One shaft carries a servo motor's magnets, brake and encoder drive. Stations are in mm from the mounting face, positive forward.

- Output: 24 h6, plain, from 45 to 5.
- Lip seal: 30 mm, lip at −2.
- Ball bearings: 30 mm bore, −5.7 to −21.7, fixed both ways; 17 mm bore, −118 to −130.
- Bonded magnets and balance rings: 32 mm bore, −34.1 to −113.3. The shaft carries their flux.
- Brake hub: 15 mm bore, −151.7 to −162.7, with a 5 × 5 × 10 mm key and a 15 × 1 retaining ring behind.
- End at −167: coupling tongue 3.85 mm wide, 3 mm high, 14.4 mm long, centred on the axis; a 1.9 mm peg, 4.8 mm off axis, stands 2 mm beyond it.
- Loads: 686 N radial at the tip, 196 N thrust, 11.9 N m drive, 10.4 N m braking.
- 4500 rpm; 6,000 a year.

C45 carries the magnets' flux as well as the load, so the core and shaft are one piece. It is turned from bar and its journals are ground between centres, which puts seal, bearings and output on one axis. The seal needs a hardened track: at 4500 rpm its lip rubs at 7.1 m/s, which calls for about 55 HRC, and plain C45 is far softer. So the 30 mm journal is induction-hardened to 55 HRC from −0.5 to −3.5 before it is ground. The retaining-ring groove starts only 0.6 mm behind that band, so it is cut after hardening; cut before, its edge could crack in the quench.

Bending is worst where 24 mm meets 30 mm: 686 N × 40 mm over 1,357 mm³ is 20 MPa, low for this steel even with the notch, and a 1 mm radius eases the corner. A 36 mm collar behind the front bearing and a retaining-ring groove before it take thrust both ways.

The magnet seat is 31.96 mm, for a 0.02 mm glue film. Diameters fall toward the rear, so bearing and hub go on from that end; the hub slides, while both bearing seats are k5, a light press. Reliefs let the grinding wheel run out at the shoulders.

The key pocket is 3 mm deep. The end slot, 4 mm wide and 3 mm deep, is milled last because it cuts away the rear centre; a 3 mm hole takes the peg.

The model, in build123d:

```python
"""Shaft."""

from math import radians, tan
from build123d import *

SPIGOT_L = 4
CHAMFER = 0.5
FLANGE_T = 10
NECK_L = 7.5
FRONT_BEARING, FRONT_BEARING_AT = (30, 62, 16), -5.7  # 6206: bore, outside and width, and the station of its front face
FRAME_L = 101.5
BRACKET_T = 12
REAR_BEARING = (17, 40, 12)
REAR_BOSS_H = 1
STACK_AT = -38.7
SHEET = 0.5
SHEETS = 140
SHAFT_D, SHAFT_OUT, SHAFT_USABLE = 24, 45, 40
COLLAR_D, CORE_D, SHOULDER_D, TAIL_D, SHAFT_END = 36, 32, 22, 15, -167
MAGNET_L = 35
BALANCE_W = 4
GLUE = 0.04
CAGE_T = 1.2
FRONT_CLIP, HUB_CLIP = (28.6, 1.5, 1.6), (14.3, 1, 1.1)  # DIN 471 groove diameter, ring, groove width
KEY, KEY_L, KEY_SUNK = 5, 10, 3  # DIN 6885 A 5 x 5
BRAKE_L = 16
HUB_L = 11
SLOT_W = 4
SLOT_DEPTH = 3
PEG_L = 2
PEG_AT = -4.8
PEG_HOLE_D = 3
FRAME_FRONT = -FLANGE_T - NECK_L
FRAME_REAR = FRAME_FRONT - FRAME_L
COVER_FRONT = FRAME_REAR - BRACKET_T
RETAINER_AT = FRONT_BEARING_AT - FRONT_BEARING[2]
STACK_L = SHEET * SHEETS
CAGE_AT = STACK_AT - STACK_L / 2
MAGNETS_AT, MAGNETS_END = (CAGE_AT + side * (CAGE_T / 2 + MAGNET_L) for side in (1, -1))
REAR_BEARING_AT = FRAME_REAR + REAR_BOSS_H
REAR_BEARING_END = REAR_BEARING_AT - REAR_BEARING[2]
BRAKE_AT = COVER_FRONT - SPIGOT_L
POLE_FACE = BRAKE_AT - BRAKE_L
HUB_AT = POLE_FACE - 0.7
KEY_AT = HUB_AT - HUB_L / 2
ON_BASE = (Align.CENTER, Align.CENTER, Align.MIN)


def section(points):
    """Half a section of a round piece, from (radius, z) corners."""
    return Plane.XZ * Face(Wire.make_polygon(points))


def ring(bore, outside, z0, z1, edge=0):
    """Half a section of a plain ring from z0 up to z1, its edges broken."""
    a, b = bore / 2, outside / 2
    if not edge:
        return section([(a, z0), (b, z0), (b, z1), (a, z1)])
    return section([(a + edge, z0), (b - edge, z0), (b, z0 + edge), (b, z1 - edge), (b - edge, z1), (a + edge, z1), (a, z1 - edge), (a, z0 + edge)])


STEP_AT, STEP_R = SHAFT_OUT - SHAFT_USABLE, 1
COLLAR_END, CORE_END = MAGNETS_AT + BALANCE_W, MAGNETS_END - BALANCE_W - 1
HUB_END = HUB_AT - HUB_L
CENTRE_D = 5  # centre holes in both ends
# The front journal is induction-hardened to 55 HRC under the seal's lip, from -0.5 to -3.5, before it is ground and before the clip's groove is cut
JOURNALS = [(SHAFT_D - 0.01, SHAFT_OUT, STEP_AT), (FRONT_BEARING[0] + 0.01, STEP_AT, RETAINER_AT),
            (REAR_BEARING[0] + 0.01, REAR_BEARING_AT, REAR_BEARING_END), (TAIL_D - 0.02, HUB_AT, SHAFT_END)]
SHAFT_GROOVES = [(FRONT_CLIP[0], FRONT_BEARING_AT, FRONT_CLIP[2]), (FRONT_BEARING[0] - 0.6, RETAINER_AT, 1.6),
                 (REAR_BEARING[0] - 0.6, REAR_BEARING_AT - 1.6, 1.6), (TAIL_D - 0.6, HUB_AT - 1.1, 1.1), (HUB_CLIP[0], HUB_END - HUB_CLIP[2], HUB_CLIP[2])]


def shaft_profile(stock=0):
    """Corners from the tip to the rear end, with any grinding stock on the journals; a third number notes a corner's radius, which the fillet below cuts."""
    out, front, rear, tail = (d / 2 + stock for d, _, _ in JOURNALS)
    free = REAR_BEARING[0] / 2 - 0.1
    return [(out - 1, SHAFT_OUT), (out, SHAFT_OUT - 1), (out, STEP_AT, STEP_R), (front - 0.7, STEP_AT), (front, STEP_AT - 1.5), (front, RETAINER_AT),
            (COLLAR_D / 2 - CHAMFER, RETAINER_AT), (COLLAR_D / 2, RETAINER_AT - CHAMFER), (COLLAR_D / 2, COLLAR_END), (CORE_D / 2 - GLUE / 2, COLLAR_END),
            (CORE_D / 2 - GLUE / 2, CORE_END + CHAMFER), (CORE_D / 2 - CHAMFER, CORE_END), (SHOULDER_D / 2, CORE_END), (SHOULDER_D / 2, REAR_BEARING_AT),
            (rear, REAR_BEARING_AT), (rear, REAR_BEARING_END), (free, REAR_BEARING_END - 1), (free, HUB_AT), (tail, HUB_AT), (tail, SHAFT_END + CHAMFER), (tail - CHAMFER, SHAFT_END)]


def coupling_slot():
    """The section of a slot with its lead-in, in an end face at y = 0."""
    side = [(SLOT_W / 2 + CHAMFER, 0), (SLOT_W / 2, CHAMFER), (SLOT_W / 2, SLOT_DEPTH)]
    return Face(Wire.make_polygon([*side, *[(-x, y) for x, y in side[::-1]]]))


with BuildPart() as shaft:
    revolve(section([(0, SHAFT_OUT), *[p[:2] for p in shaft_profile()], (0, SHAFT_END)]), Axis.Z)
    fillet(shaft.edges().filter_by(GeomType.CIRCLE).filter_by_position(Axis.Z, STEP_AT, STEP_AT).sort_by(SortBy.RADIUS)[0], STEP_R)
    for diameter, z, width in SHAFT_GROOVES:
        revolve(ring(diameter, COLLAR_D, z, z + width), Axis.Z, mode=Mode.SUBTRACT)
    for z, way in ((SHAFT_OUT, -1), (SHAFT_END, 1)):
        revolve(section([(0, z), (CENTRE_D / 2, z), (0, z + way * CENTRE_D / 2 / tan(radians(30)))]), Axis.Z, mode=Mode.SUBTRACT)
    with BuildSketch(Plane.YZ.offset(TAIL_D / 2 - KEY_SUNK)):
        with Locations((0, KEY_AT)):
            SlotOverall(KEY_L, KEY, rotation=90)
    extrude(amount=KEY, mode=Mode.SUBTRACT)
    extrude(Pos(Z=SHAFT_END) * (Plane.YZ * coupling_slot()), TAIL_D, both=True, mode=Mode.SUBTRACT)
    with Locations((PEG_AT, 0, SHAFT_END)):
        Cylinder(PEG_HOLE_D / 2, SLOT_DEPTH + PEG_L + 0.3, align=ON_BASE, mode=Mode.SUBTRACT)

result = shaft.part
```
